- Backs a flat rubber wiper, 1.2 thick, on the end of a linear carriage, and is the face that hits the end stop.
- Measured from the screw's axis: the wiper is 23 wide, from 7.5 below to 6 above.
- The wiper's side lips, centred 11.8 either side and 3.5 below, must stay free to sweep the rail.
- Two M2 pan-head screws, 8 either side and 3 above, hold it against plastic bosses 4.4 across.
- An 8 mm screw turns through it.
- Rail walls are 24.2 apart, and the rail's floor is 8.5 below the axis.
- The stop is a urethane ring, 10 inside and 13 outside, pressing with up to 450 N.
- Greasy, some dust, no paint that could flake into the ball tracks.
- 6,000 a year.

Six thousand identical flat pieces a year suit a compound die, which pierces the holes and blanks the outline in one stroke and so keeps them in line. Stainless 304 needs no coating that could flake.

The plate is 0.5 thick. It keeps the wiper flat between and beyond the two screws, and spreads the stop's 450 N over more rubber than the ring itself covers.

The outline is 23 x 13.5 with 1 mm corners. It clears the rail's walls by 0.6 on each side and ends short of the centres of the wiper's side lips, which therefore stand out beyond it and can flex. The 9 mm hole clears the screw by 0.5 all round, yet is smaller than the stop's 10 mm inside, so the ring lands on solid metal, except at the top. There the ring reaches 6.5 above the axis and the plate only 6, so a sliver up to 0.5 wide, 3% of the ring's face, overhangs the edge; the other 97% carries the load. Two 2.4 holes take the M2 screws.

CAD program (FreeCAD, mm):

```python
"""Wiper plate. x runs across the carriage, y up and z through the sheet; the screw's axis is at x = 0, y = AXIS_Z."""

import FreeCAD as App
import Part
from FreeCAD import Vector

AXIS_Z = 13.5
BLOCK_W = 23
BLOCK_BOTTOM = 6
END_TOP, END_HOLE, END_CORNER = 19.5, 9, 1  # top edge, hole for the screw, corner radius
CAP_HOLES = [(-8, 16.5), (8, 16.5)]
SHEET_T = 0.5
CLEAR = {2: 2.4, 2.5: 2.9, 3: 3.4}

plate = Part.makeBox(BLOCK_W, END_TOP - BLOCK_BOTTOM, SHEET_T, Vector(-BLOCK_W / 2, BLOCK_BOTTOM, 0))
corners = [e for e in plate.Edges if e.BoundBox.ZLength > SHEET_T / 2]
plate = plate.makeFillet(END_CORNER, corners)

holes = [Part.makeCylinder(END_HOLE / 2, SHEET_T + 2, Vector(0, AXIS_Z, -1))]
for x, y in CAP_HOLES:
    holes.append(Part.makeCylinder(CLEAR[2] / 2, SHEET_T + 2, Vector(x, y, -1)))

result = plate.cut(holes)
Part.show(result)
```
